In a toy clockwork this gear turns the leg shaft and passes motion on to the speed governor. Heights run along the shaft from the lower wall; the upper wall is at 3.4 mm. All gears have module 0.25 and a 20 degree pressure angle.

- Shaft: 1.2 mm steel wire, knurled, pushed in from above; it must not slip.
- Driver: acetal, 19 teeth, shift -0.15, heights 1.45 to 2.25, 4.0 mm away. You turn 19/13 as fast.
- Driven: acetal pinion, 10 teeth, shift +0.25, up to 3.25, 4.0 mm away. It turns 2.2 times as fast as you.
- Passing wheels come within 1.32 mm of your axis from 0.15 to 1.15, and within 2.1 mm up to 2.25.

The driver can bring 3.2 N mm when someone forces the toy with its feet held. Twisted feet put 2 N mm into your shaft, against the driven pinion. 200,000 a year.

The ratios fix 13 teeth for the driver and 22 for the pinion, and the passing wheels fix the heights. The 13-tooth part has a tip radius of 1.91 mm and fits beside the wheel that comes within 2.1 mm. The 22-tooth wheel is too large for that, so it starts at 2.55, 0.3 mm above. Below, a hub of 2.3 mm diameter clears the other wheel by 0.17 mm.

I mould it in nylon, because both partners are acetal and unlike plastics wear less on each other. The bore is 0.02 mm under the wire, a stretch of 1.7 %, with a lead-in on top.

If one tooth takes everything at its tip, the small gear's root sees about 52 MPa at 3.2 N mm, and the wheel's about 42 MPa at 2 N mm. Damp nylon may bear less than that, so this needs a bench test.

Three gates round the bore fill the gear evenly. They lie in dimples 0.25 mm deep, so their stubs stay below the wheel's face.

The model, in build123d:

```python
"""Crank gear. Z runs up the shaft, from 0.2 mm above the lower wall: a height in the brief is Z + 0.2."""

from math import acos, atan2, copysign, cos, degrees, pi, radians, sin, tan
from build123d import *

CASE_SIDE = 4.0
MIDDLE = (-1.0, -0.2)  # lower and upper face of the lower wall, along Z
CASE_FLOOR = 0.8
INSIDE = CASE_SIDE - CASE_FLOOR
PRESS = 0.02
END_FLOAT = 0.15  # of each arbor, in all
MOUTH, MOUTH_DEEP = 0.3, 0.2  # lead-in of holes
GATE_D, GATE_STUB, GATE_DIMPLE_D, GATE_DIMPLE = 0.45, 0.2, 0.9, 0.25  # pin gates, and what they leave when they tear off
WIRE_D = 1.2
MODULE, PRESSURE_ANGLE = 0.25, 20
ADDENDUM, DEDENDUM, ROOT_ROUND = 1.0, 1.45, 0.25  # in modules
BACKLASH = 0.1  # off the gear of each pair that is shifted inward: no mesh binds or drops a tooth while its centres are within 0.1
CRANK_PINION, CRANK_WHEEL = (13, 0.15), (22, -0.25)
TIER_2 = (1.25, 2.05)
TIER_3 = (2.35, 3.05)
SHOULDERS = (MIDDLE[1] + END_FLOAT / 2, INSIDE - END_FLOAT / 2)  # thrust faces of the arbors
CRANK_HUB_D, CRANK_GATE_R = 2.3, 1.7
GATE_FLOOR = TIER_3[1] - GATE_DIMPLE  # the gates lie 0.325 under the upper thrust face


def polar(radius, angle, about=(0, 0)):
    return about[0] + radius * cos(radians(angle)), about[1] + radius * sin(radians(angle))


def gear(teeth, shift, backlash=0):
    """Involute teeth with round roots, the first on +x."""
    pitch = MODULE * teeth / 2
    base, tip, root = pitch * cos(radians(PRESSURE_ANGLE)), pitch + MODULE * (ADDENDUM + shift), pitch - MODULE * (DEDENDUM - shift)
    thick = MODULE * (pi / 2 + 2 * shift * tan(radians(PRESSURE_ANGLE))) - (BACKLASH if shift < 0 else backlash)
    involute = lambda r: tan(acos(base / r)) - acos(base / r)
    half = lambda r: degrees(thick / (2 * pitch) + involute(pitch) - involute(max(r, base)))
    low = root + MODULE * ROOT_ROUND
    foot = max(base, low)
    with BuildSketch() as sketch:
        with BuildLine():
            for k in range(teeth):
                at = k * 360 / teeth
                for side in (-1, 1):
                    ThreePointArc(*[polar(r, at + side * half(r)) for r in (foot, (foot + tip) / 2, tip)])
                    if low < base:
                        Line(polar(low, at + side * half(low)), polar(base, at + side * half(base)))
                Line(polar(tip, at - half(tip)), polar(tip, at + half(tip)))
                ThreePointArc(polar(low, at + half(low)), polar(root, at + 180 / teeth), polar(low, at + 360 / teeth - half(low)))
        make_face()
    face = sketch.face()
    return face if face.normal_at().Z > 0 else -face


def disc(diameter):
    return Face(Wire.make_circle(diameter / 2))


def tier(face, low, high, mode=Mode.ADD):
    """Extrudes a face between two heights of the part being built."""
    extrude(face.moved(Pos(0, 0, low)), amount=high - low, dir=(0, 0, 1), mode=mode)


def opening(at, diameter, to=None):
    """A round hole's face, or an oblong one that reaches to a second centre."""
    with BuildSketch() as sketch:
        if to:
            SlotCenterPoint(((at[0] + to[0]) / 2, (at[1] + to[1]) / 2), to, diameter)
        else:
            with Locations(at):
                Circle(diameter / 2)
    return sketch.face()


def mouth(at, diameter, height, way, to=None):
    """The lead-in of a hole that starts at this height and runs up (1) or down (-1)."""
    face = opening(at, diameter + 2 * MOUTH, to).moved(Pos(0, 0, height))
    return Solid.extrude_taper(face if way > 0 else -face, (0, 0, way * MOUTH_DEEP), degrees(atan2(MOUTH, MOUTH_DEEP)))


def bore(at, diameter, start, end, to=None):
    """Cuts a hole in the part being built, with a lead-in where it starts."""
    add(mouth(at, diameter, start, copysign(1, end - start), to), mode=Mode.SUBTRACT)
    tier(opening(at, diameter, to), *sorted((start, end)), Mode.SUBTRACT)


def gate_ring(radius):
    """Three pin gates round a bore."""
    return [polar(radius, angle) for angle in (60, 180, 300)]


with BuildPart() as arbor:
    tier(disc(CRANK_HUB_D), *SHOULDERS)
    tier(gear(*CRANK_PINION), TIER_2[0], TIER_3[0])
    tier(gear(*CRANK_WHEEL), *TIER_3)
    for at in gate_ring(CRANK_GATE_R):
        tier(opening(at, GATE_DIMPLE_D), GATE_FLOOR, TIER_3[1], Mode.SUBTRACT)
        tier(opening(at, GATE_D), GATE_FLOOR, GATE_FLOOR + GATE_STUB)
    bore((0, 0), WIRE_D - PRESS, SHOULDERS[1], SHOULDERS[0])

result = arbor.part
```
